A drone that lands on its tail stands partly on its fins, and this piece joins the port fin to the wing. Measured aft of the wing's leading edge and up from its chord plane, three M5 screws at (322, ±10) and (410, 0) hold it against an upright rib; their 8 mm sleeves also locate it. Between that rib and the next there are 16 mm, of which flanges and screw heads take 6.5. The fin's 12 mm spar tube starts at (365.5, 27), swept 39 degrees aft and canted 5.5 degrees outward. The fin's two 0.4 mm shells, about 235 mm long and 27 mm wide together at the foot, must be carried and closed just above the wing. A landing brings 38 N m fore and aft and 25 N m sideways. Yearly need: 40.

The sideways moment decides the shape, since there is only a thin gap to pass it through. I fill that gap with a tongue 8 mm thick and 116 mm long, and let it run on upward as an equally thick gusset round the spar's socket. The worst stress there is an estimated 30 MPa, still to be tested.

The socket is 18.6 mm across and holds the spar over 75 mm, so the moment enters as a couple with a long arm. A band nearly 5 mm high lies flush with the shells on the wing, and a hollow spigot reaches 14 mm above it, inside the shells, for the glue.

Canted socket, curved foot and flat tongue in one piece suit powder-printed PA12, which needs no tool for 40 a year. The three sleeve seats are reamed to 8.02 mm, because they locate the fin.

CAD program (build123d, mm):

```python
"""Port fin root."""

import math
from bisect import bisect
from functools import cache
from build123d import *

SEAM = 935
TIP_SEAM = 1850
CHORD, TIP_LE, TIP_TE = 538, 40, 407
THICKNESS, CAMBER, CAMBER_END = 0.12, 0.3, 0.66  # share of the chord; slope of the camber line at the nose; share of the chord where the camber ends
SKIN = 0.4
BOND = 0.08
RIM, ROOT_GAP = 0.08, 0.15  # half the bond line between two shells; gap between the band and the edge of the fin's shells
BED = SKIN + BOND  # depth of all that is bonded under a skin
GLUE_PLAY = 0.3
LEAD_IN = 0.6
SLEEVE_SEAT = 8.02
FIN_SCREWS = ((322, 10), (322, -10), (410, 0))
TONGUE_T = 8
FIN_ROWS = [(240, -14, 523, -14, 15, 0.7), (318, 50, 556, 50, 13, 0.7), (400, 138, 601, 138, 11.5, 0.7), (482, 227, 646, 227, 10.5, 0.7),
            (562, 315, 688, 308, 9.5, 0.65), (622, 386, 710, 356, 9, 0.55), (668, 417, 716, 386, 9.5, 0.3), (718, 420, 718, 400, 10, 0)]
FIN_CANT = 5.5
FIN_BAND = 5
FIN_SPAR = (12, 10)
FIN_SPAR_AT = (365.5, 27)
FIN_SPAR_SWEEP = 39
SPIGOT = 14
FIN_SOCKET = (18.6, 75)
GUSSET = 8
ALONG_X = Rot(0, 90, 0)


def sin(degrees):
    return math.sin(math.radians(degrees))


def cos(degrees):
    return math.cos(math.radians(degrees))


def steps(a, b, count):
    return [a + (b - a) * k / count for k in range(count + 1)]


def faired(rows, knots=None):
    """A batten (natural cubic spline) through the rows: gives the row at any place between them."""
    t = knots or list(range(len(rows)))
    h = [b - a for a, b in zip(t, t[1:])]
    columns = []
    for v in zip(*rows):
        lower, right = [0.0], [0.0]
        for i in range(1, len(t) - 1):
            pivot = 2 * (h[i - 1] + h[i]) - h[i - 1] * lower[-1]
            right.append((6 * ((v[i + 1] - v[i]) / h[i] - (v[i] - v[i - 1]) / h[i - 1]) - h[i - 1] * right[-1]) / pivot)
            lower.append(h[i] / pivot)
        bend = [0.0] * len(t)
        for i in range(len(t) - 2, 0, -1):
            bend[i] = right[i] - lower[i] * bend[i + 1]
        columns.append((v, bend))

    def row(s):
        i = min(max(bisect(t, s) - 1, 0), len(h) - 1)
        b = (s - t[i]) / h[i]
        a = 1 - b
        return [a * v[i] + b * v[i + 1] + ((a**3 - a) * m[i] + (b**3 - b) * m[i + 1]) * h[i] ** 2 / 6 for v, m in columns]
    return row


def outline(*runs):
    """A closed wire: a spline through each run of points (a run may be one point), and straight lines between the runs."""
    runs = [[Vector(p) for p in run] for run in runs]
    edges = []
    for run, following in zip(runs, runs[1:] + runs[:1]):
        if len(run) > 1:
            edges.append(Edge.make_spline(run, parameters=list(range(len(run)))))
        if (run[-1] - following[0]).length > 1e-6:
            edges.append(Edge.make_line(run[-1], following[0]))
    return Wire(edges)


def loop(points):
    """A closed wire through the points, in two halves."""
    half = len(points) // 2
    return outline(points[:half + 1], points[half:] + points[:1])


def lofted(section, a, b, pitch=60):
    """A smooth solid through section(s) at even steps from a to b."""
    return Solid.make_loft([section(s) for s in steps(a, b, max(3, round(abs(b - a) / pitch)))])


def at_x(x, points):
    return [(x, y, z) for y, z in points]


def plan(x):
    """y of the wing's leading and trailing edge."""
    t = max(0, (x - SEAM) / (TIP_SEAM - SEAM))
    return TIP_LE * (0.3 * t + 0.7 * t * t), CHORD + (TIP_TE - CHORD) * (0.6 * t + 0.4 * t * t)


def foil(chord, s, side):
    """A point of the wing section at s squared of the chord: camber in front, a symmetric wedge behind."""
    u = s * s
    camber = CAMBER * u * max(0, 1 - u / CAMBER_END) ** 2
    half = 5 * THICKNESS * (0.2969 * s - 0.126 * u - 0.3516 * u**2 + 0.2843 * u**3 - 0.1036 * u**4)
    return chord * u, chord * (camber + side * half) + side * (SKIN + RIM) * u


def under_face(edges, s, side, depth):
    """The point (y, z) that lies depth under the upper (side 1) or lower (-1) face, at s squared of the chord."""
    le, te = edges
    (y, z), (ya, za), (yb, zb) = (foil(te - le, s + e, side) for e in (0, -1e-5, 1e-5))
    run = math.hypot(yb - ya, zb - za)
    return le + y + side * depth * (zb - za) / run, z - side * depth * (yb - ya) / run


def chord_root(edges, y):
    return math.sqrt(min(max((y - edges[0]) / (edges[1] - edges[0]), 0), 1))


def contour(edges, side, depth=0.0, y0=-1e3, y1=1e3, count=22):
    """Points of one face between y0 and y1, depth under it."""
    return [under_face(edges, s, side, depth) for s in steps(chord_root(edges, y0), chord_root(edges, y1), count)]


def behind_face(side, depth, x0, x1, y0, y1, station=None):
    """All that lies more than depth behind one face of the wing."""
    def section(x):
        face = at_x(x, contour(plan(station or x), side, depth, y0, y1))
        return outline(face, [(x, face[-1][1], -side * 70)], [(x, face[0][1], -side * 70)])
    return lofted(section, x0, x1)


def egg(row, angle):
    y0, z0, y1, z1, half_width, taper = row
    crest = 2 * taper / (1 + math.sqrt(1 + 8 * taper**2))
    u = (1 - cos(angle)) / 2
    x = half_width * sin(angle) * (1 + taper * cos(angle)) / (math.sqrt(1 - crest**2) * (1 + taper * crest))
    return Vector(x, y0 + (y1 - y0) * u, z0 + (z1 - z0) * u)


def shrunk(row, wall, blunt=1.0, fine=1.0):
    """The section inside a wall; its ends draw back by blunt and fine walls."""
    y0, z0, y1, z1, half_width, taper = row
    dy, dz = (wall * v / math.hypot(y1 - y0, z1 - z0) for v in (y1 - y0, z1 - z0))
    return y0 + blunt * dy, z0 + blunt * dz, y1 - fine * dy, z1 - fine * dz, half_width - wall, taper


def egg_wire(row):
    return loop([egg(row, a) for a in range(0, 360, 15)])


def fairing(rows, wall=0.0, ends=(2.5, 5), last=None):
    """The solid through the rows, or with a wall the room inside it."""
    row = faired(rows)
    return lofted(lambda s: egg_wire(shrunk(row(s), wall, *ends)), -0.05 * bool(wall), last or len(rows) - 1, 0.25)


def shell_point(row, wall, s, angle, out):
    """A point on the inner face of a formed fairing."""
    spot = lambda s, angle: egg(shrunk(row(s), wall), angle)
    square = (spot(s, 180) - spot(s, 0)).cross(Vector(1, 0, 0)).normalized()
    normal = (spot(s, angle + 0.01) - spot(s, angle - 0.01)).cross(spot(s + 0.001, angle) - spot(s - 0.001, angle)).normalized()
    flat = normal - square * normal.dot(square)
    return spot(s, angle) + flat * (out / flat.length**2)


def shell_run(rows, wall, s, out=0.0):
    """Half a section of it."""
    row = faired(rows)
    return [shell_point(row, wall, s, angle, out) for angle in range(0, 181, 15)]


def shell_body(rows, wall, out, first, last):
    def section(s):
        run = shell_run(rows, wall, s, out)
        return loop(run + [Vector(-p.X, p.Y, p.Z) for p in run[-2:0:-1]])
    return lofted(section, first, last, 0.25)


def block(x, y, z, place=Location()):
    """A box between the given limits."""
    return place * Solid.make_box(x[1] - x[0], y[1] - y[0], z[1] - z[0], Plane((x[0], y[0], z[0])))


def rod(d, z0, z1, place=Location()):
    return place * Solid.make_cylinder(d / 2, z1 - z0, Plane((0, 0, z0)))


def bore(d, z0, z1, place=Location()):
    """A hole from z0 to its mouth at z1, which has a lead-in."""
    way, r = math.copysign(1, z1 - z0), d / 2
    corners = [(0, z0), (r, z0), (r, z1 - way * LEAD_IN), (r + LEAD_IN + 0.1, z1 + way * 0.1), (0, z1 + way * 0.1)]
    return place * Solid.revolve(Face(Wire.make_polygon([(u, 0, z) for u, z in corners])), 360, Axis.Z)


def cut(*tools):
    add(list(tools), mode=Mode.SUBTRACT)


def keep(tool):
    add(tool, mode=Mode.INTERSECT)


CANT = Rot(0, FIN_CANT, 0)
FIN_SPAR_FOOT = Pos(0, *FIN_SPAR_AT) * Rot(-FIN_SPAR_SWEEP, 0, 0)


def tongue(spots, z):
    """The plate that the fin sends between the two ribs, and the reamed holes of its sleeves"""
    plate = block((-TONGUE_T / 2, TONGUE_T / 2), (spots[0][0] - 14, spots[-1][0] + 14), z)
    return plate, [rod(SLEEVE_SEAT, -10, 10, Pos(0, *spot) * ALONG_X) for spot in spots]


def under_fin(depth):
    return behind_face(1, depth, -40, 40, 200, CHORD, SEAM)


@cache
def fin_root():
    """Seats the fin on the wing: a band flush with the shells, their spigot, and the tongue, which runs on upward as a gusset round the spar's socket.

    A foot brings 42 N at rest and 100 in a landing, which are 38 N m here, and 25 sideways when it grips: 30 MPa in the gusset
    """
    plate, holes = tongue(FIN_SCREWS, (-17, 45))
    front, rear = FIN_SCREWS[0][0] - 10, FIN_SCREWS[-1][0] + 14
    mouth = [(FIN_SPAR_FOOT * Pos(0, way * FIN_SOCKET[0] / 2 * 0.8, FIN_SOCKET[1] - 1)).position for way in (-1, 1)]
    with BuildPart() as upright:
        add(shell_body(FIN_ROWS, SKIN, -BOND, 0, 2))
        keep(under_fin(-FIN_BAND - SPIGOT))
        cut(fairing(FIN_ROWS, 2, (2, 14), 2.5).cut(under_fin(-FIN_BAND + 1), block((-20, 20), (-12, 12), (-30, 60), FIN_SPAR_FOOT)))
        add([shell_body(FIN_ROWS, SKIN, SKIN, 0.02, 1.5) & under_fin(ROOT_GAP - FIN_BAND), rod(FIN_SOCKET[0], -14, FIN_SOCKET[1], FIN_SPAR_FOOT)])
        with BuildSketch(Plane.YZ):
            Polygon((front, 10), (rear, 10), (rear, 30), *[(p.Y, p.Z) for p in mouth[::-1]], (front, 30), align=None)
        extrude(amount=GUSSET / 2, both=True)
        cut(bore(FIN_SPAR[0] + GLUE_PLAY, 0, FIN_SOCKET[1], FIN_SPAR_FOOT))
    with BuildPart() as root:
        add(CANT * upright.part)
        cut(under_fin(-0.15))
        add(plate & under_fin(-1.2) & behind_face(-1, BED + 0.3, -40, 40, 200, CHORD, SEAM))
        cut(*holes)
    return root.part


result = fin_root()
```
